An underwater instrument hull needs its rear end closed and hung from the vehicle's frame. Datum: hull axis at the tube's end face; x across, y up.

- PVC tube, 280 outside, end bored to 231 for 9 deep, eight M6 threads on a 268 circle.
- A frame rail, 25.4 square, touches the datum plane from the inner side, centred at y 171.3. M6 x 35 screws with 1.6 washers pass through it at x ±70.
- Other housings begin at y 201.
- Outside: three connectors and a vent, M10 x 1.5 with 15 shanks and 16 hexagons, plus an M5 cable clip.
- Inside: two rubber mounts with M4 studs, 10 long, at x ±54, y -20; a compass on two M3 screws at x ±17, y -80. No shank may protrude there.
- 1 MPa outside, fresh water. Two a year.

At 1 MPa the plate is a disc bent over a 231 opening. At 16 thick the middle sees 1.25 × 1 × (115.5/16)² = 65 MPa, and about twice that at a port's edge. A 12 mm plate would see 116 and 232 MPa, close to the yield of 6061, and couldn't hold the mounts' blind holes, which are 12.9 deep. The 16 also swallows the 15 mm shanks.

It is milled from plate on both sides and anodised black. A 230.6 spigot, 8 long, centres it in the tube and is hollowed to 216 for the parts inside. Two O-rings lie in face grooves 2.4 deep, which squeeze a 3 mm cord by 20%.

The 286 disc grows into a tab 202 wide that reaches y 189 and covers the rail. Its M6 threads are blind, and the screws enter them by 8. Fixings for mounts, compass and clip are blind too, so inside the seals only the four ports pass through.

The model, in OpenSCAD:

```openscad
// Back plate.

$fn = 96;
FINE = 360;  // facets of the large circles
eps = 0.01;

BAR = 25.4;
RAIL_TOP = 353;
UPPER_Z = RAIL_TOP - BAR / 2;
CLEAR_M6 = 6.6;  // clearance hole
PITCH = [[3, 0.5], [4, 0.7], [5, 0.8], [6, 1]];  // by thread
AXIS_Z = 169;
DECK_T = 5;
DECK_TOP = RAIL_TOP + DECK_T;
PLATE_D = 286;
PLATE_T = 16;
TUBE_SEAT = 231;
SPIGOT_D = TUBE_SEAT - 0.4;
SPIGOT_BORE = 216;
SPIGOT_H = 8;
TAB_W = 202;
TAB_H = DECK_TOP - AXIS_Z;
TAB_NECK = 30;  // the tab meets the rim so many degrees above the axis
TAB_SCREWS = [for (x = [-70, 70]) [x, UPPER_Z - AXIS_Z]];
END_CIRCLE = 268;
END_SCREWS = 8;
END_SEALS = [236, 248];  // bores of the two face rings
BIG_CORD = 3;
BIG_GROOVE = [4, 2.4];  // width, depth
BLIND_M6 = 11.5;  // depth of the blind threads in the end plates
PANEL_PORTS = [  // seen from aft
    [0, 90],   // link
    [21, 18],  // tether A
    [50, 18],  // tether B
    [-24, 18]  // vent
];
MATE_Z = -20;
SHOCK_X = 54;
COMPASS_Z = -80;
COMPASS_SCREW = 17;
PANEL_CLIP = [-76, 49];
SHOCK_THREAD = 4;  // thread, major diameter
SHOCK_STUD = 10;  // stud below the lower plate

SHOCK_HOLES = [for (s = [-1, 1]) [s * SHOCK_X, MATE_Z]];
SHOCK_DEEP = SHOCK_STUD + 1.5;
COMPASS_HOLES = [for (s = [-1, 1]) [s * COMPASS_SCREW, COMPASS_Z]];

function circle_of(diameter, count, start = 0) =
    [for (k = [0 : count - 1]) let (a = start + 360 * k / count) diameter / 2 * [cos(a), sin(a)]];

function core_depth(d, depth) = depth + 2 * lookup(d, PITCH);

// Holes that go up from z = 0.
module holes(points, d, depth) {
    for (p = points)
        translate([p.x, p.y, -eps])
            cylinder(d = d, h = depth + eps);
}

// Blind threads, with the core hole two pitches deeper.
module tapped(points, d, depth) {
    holes(points, d, depth);
    holes(points, d - lookup(d, PITCH), core_depth(d, depth));
}

// Turns holes to go down from the top of the plate.
module from_top() {
    translate([0, 0, PLATE_T])
        mirror([0, 0, 1])
            children();
}

// A face groove round an O-ring.
module face_groove(bore, cord, groove) {
    middle = (bore + cord) / 2;
    rotate_extrude($fn = FINE)
        translate([middle - groove[0] / 2, -eps])
            square([groove[0], groove[1] + eps]);
}

module plate_outline() {
    neck = PLATE_D / 2 * [cos(TAB_NECK), sin(TAB_NECK)];
    // 2 at the tab's corners, 12 where the tab meets the rim
    offset(r = 2) offset(delta = -2)
        offset(r = -12) offset(delta = 12)
            union() {
                circle(d = PLATE_D, $fn = FINE);
                polygon([neck, [TAB_W / 2, TAB_H], [-TAB_W / 2, TAB_H], [-neck.x, neck.y]]);
            }
}

// A ring with a chamfered outer edge, sunk 1 into the plate.
module spigot() {
    r = SPIGOT_D / 2;
    bore = SPIGOT_BORE / 2;
    rotate_extrude($fn = FINE)
        polygon([
            [bore, -SPIGOT_H], [r - 1, -SPIGOT_H], [r, -SPIGOT_H + 1],
            [r, 1], [bore, 1]
        ]);
}

difference() {
    union() {
        linear_extrude(PLATE_T) plate_outline();
        spigot();
    }
    for (bore = END_SEALS)
        face_groove(bore, BIG_CORD, BIG_GROOVE);
    holes(circle_of(END_CIRCLE, END_SCREWS), CLEAR_M6, PLATE_T + eps);
    tapped(TAB_SCREWS, 6, BLIND_M6);

    holes(PANEL_PORTS, 10, PLATE_T + eps);  // M10 x 1.5
    from_top() tapped([PANEL_CLIP], 5, 10);
    tapped(SHOCK_HOLES, SHOCK_THREAD, SHOCK_DEEP);
    tapped(COMPASS_HOLES, 3, 8);
}
```
